The removable cover at the intake end of a generator canopy needs sound absorption on its inside. The whole set may make no more than 78 dB(A) at 7 m.

Measure sideways from the cover's middle line and upward from the inner face of its lower edge. The inside is 1,233 mm high. Along both sides the sheet is folded back and then inward, so that only 764 mm stay open between the two lips. These lie 38 mm above the inner face, and the fitter needs the space behind them for the cover's bolts.

Two air baffles are welded to the inner face, both centred and 704 mm wide. The lower one occupies heights 41 to 470, the upper one 638 to 1,067. Their plates lean inward, and air must pass freely over them.

The lining goes in once the cover is welded and painted. Air of up to 40 °C and some spray pass by. 300 covers a year.

Two air baffles take up most of this cover, so the foam can only take what the baffles leave. I cut one sheet with two windows instead of several strips: it places itself round the baffles and goes on in one move. The foam is self-adhesive, so it needs no pins through the painted cover.

The sheet is 760 mm wide. It passes between the lips with 2 mm to spare on each side, and the bolts behind them stay free. Its height of 1,223 mm leaves 5 mm at top and bottom.

Each window is 712 × 442 mm. That gives the baffle 4 mm at the sides and foot and about 10 mm at the top, where the air turns over it.

What remains is 0.30 m², a third of the sheet, mainly two bands about 150 mm high above the baffles. The side strips are only 24 mm wide and serve chiefly to hold the piece together.

At 25 mm thick the foam stays below the lips, which lie 38 mm up.

The part in build123d (millimetres):

```python
"""Intake cover lining. z counts from the top of the skid, 157 below the inner face of the cover's lower edge; y = 0 is the middle of the foam's thickness."""

import math
from build123d import *

def both(half, middle=0):
    return middle - half, middle + half


DECK = 420  # top of the skid
LINING = 25
LINING_NOTCH = 90
END_OPENING, END_HALF, END_LIP = (572, 1815), 428, 46
MESH_PITCH = 30
END_GRILLE, END_GRILLE_PITCH, END_GRILLE_ZS = (23, 5), 185, (791, 1388)  # in two pairs
END_BAFFLE = (704, 400, 20)
WAY = {"x": (1, 0, 0), "y": (0, 1, 0), "z": (0, 0, 1), "-x": (-1, 0, 0), "-y": (0, -1, 0), "-z": (0, 0, -1)}


def circles(d, *centres, bore=0):
    with BuildSketch() as face:
        with Locations(*(centres or [(0, 0)])):
            Circle(d / 2)
            if bore:
                Circle(bore / 2, mode=Mode.SUBTRACT)
    return face.sketch


def rectangles(wide, high, *centres, r=0):
    with BuildSketch() as face:
        with Locations(*(centres or [(0, 0)])):
            if r:
                RectangleRounded(wide, high, r)
            else:
                Rectangle(wide, high)
    return face.sketch


def prism(axis, span, sketch, mode=Mode.ADD):
    """Extrudes a sketch along an axis, between two coordinates."""
    start, end = sorted(span)
    plane = {"x": Plane.YZ.offset(start), "y": Plane.XZ.offset(-start), "z": Plane.XY.offset(start)}[axis]
    extrude(plane * sketch, amount=end - start, dir=WAY[axis], mode=mode)


def cut(axis, span, sketch):
    prism(axis, span, sketch, Mode.SUBTRACT)


def block(xs, ys, zs, mode=Mode.ADD):
    with Locations(tuple(sum(span) / 2 for span in (xs, ys, zs))):
        Box(*(abs(b - a) for a, b in (xs, ys, zs)), mode=mode)


def above(*heights):
    return [z - DECK for z in heights]


def grille_foot(size, z):
    """The height at which the baffle behind a grille starts."""
    return z - size[1] * MESH_PITCH / 2 - 5


def baffle_height(size):
    return size[1] / math.cos(math.radians(size[2]))


def lining(xs, zs, bolts=(), windows=()):
    """Sound-absorbing foam with windows; it is notched only where bolts are given, and this part has none"""
    with BuildPart() as part:
        block(xs, both(LINING / 2), zs)
        if bolts:
            cut("y", both(LINING / 2), circles(LINING_NOTCH, *bolts))
        for window in windows:
            cut("y", both(LINING / 2), window)
    return part.part


def baffle_window(size, u, foot):
    high = baffle_height(size) + 16
    return rectangles(size[0] + 8, high, (u, foot - 4 + high / 2))


def cover_lining(*windows):
    return lining(both(END_HALF - END_LIP - 2), above(END_OPENING[0] + 10, END_OPENING[1] - 10), windows=windows)


def end_baffle_feet():
    return [grille_foot(END_GRILLE, z - END_GRILLE_PITCH / 2) for z in above(*END_GRILLE_ZS)]


result = cover_lining(*[baffle_window(END_BAFFLE, 0, z) for z in end_baffle_feet()])
```
